If a pump's water trap fills up, a floating ball must shut the suction passage before water gets through. This part is what the ball closes against. Depths count down from the floor of its nest in the metal body above.
- Nest: 16 mm across at the floor, 16.1 mm at 2.1 deep, then flaring to 19 mm at 3.6, where the body's flat underside begins.
- Passage in the nest's floor: a slot 9.8 × 6.4 mm.
- Ball: 15 mm, hollow polypropylene, 0.8 g, rising on the axis.
- A cage below guides the ball. Its top ring, 16.9 mm inside and 18.7 mm outside, is broken by three gaps 5.6 mm wide; it stops at 5.3 deep and can press this part upwards.
- Suction up to 0.92 bar; the hose fitting's bore is 4.4 mm, so don't throttle more than that.
- It must stay in the nest when the jar is taken off.
- Watery liquid. 10,000 a year.

The light ball can't press hard by itself, so the seat has to be soft: I mould it in NBR rubber, which is at home in water. The ball closes a 7 mm hole. Once it is there, suction holds it with 0.092 MPa × 38 mm² = 3.5 N. The hole has two and a half times the area of the hose fitting's bore, so it costs no flow.

The upper part is a plug 16.4 mm across in a 16 mm nest. That squeeze keeps it in place when the jar comes off, and its flared shoulder follows the nest's mouth.

A flange 2 mm thick and 19.8 mm across lies under the body. The cage's ring presses it up against the nest's flare: midway across the ring the rubber is 2.6 mm thick and has 2.3 mm left, so it is squeezed about 11%. At the ring's three gaps nothing presses it, so the seal round the outside rests on the plug, which the nest squeezes by up to 0.2 mm a side all the way round. Below the flange the nose narrows from 16.4 to 13.2 mm, inside the cage's ring, and brings the seat's edge down to 8 mm. The shape pulls straight out of a two-part mould.

The part in CadQuery (millimetres):

```python
"""Float seat."""

import cadquery as cq

NEST_D = 16
NEST_L = 3.6
NEST_LEAD = 1.5
SEAT_L = 8
SEAT_HOLE = 7
SEAT_FLANGE = 2
CAGE_R = 9.9

r, under = NEST_D / 2 + 0.2, -NEST_L - SEAT_FLANGE
seat = (
    cq.Workplane("XZ")
    .polyline([
        (SEAT_HOLE / 2 + 0.1, 0),
        (r, 0),
        (r, NEST_LEAD - 0.2 - NEST_L),
        (NEST_D / 2 + NEST_LEAD, -NEST_L),
        (CAGE_R, -NEST_L),
        (CAGE_R, under),
        (r, under),
        (r - 1.6, -SEAT_L),
        (SEAT_HOLE / 2, -SEAT_L),
    ])
    .close()
    .revolve(360, (0, 0, 0), (0, 1, 0))
)

result = seat
```
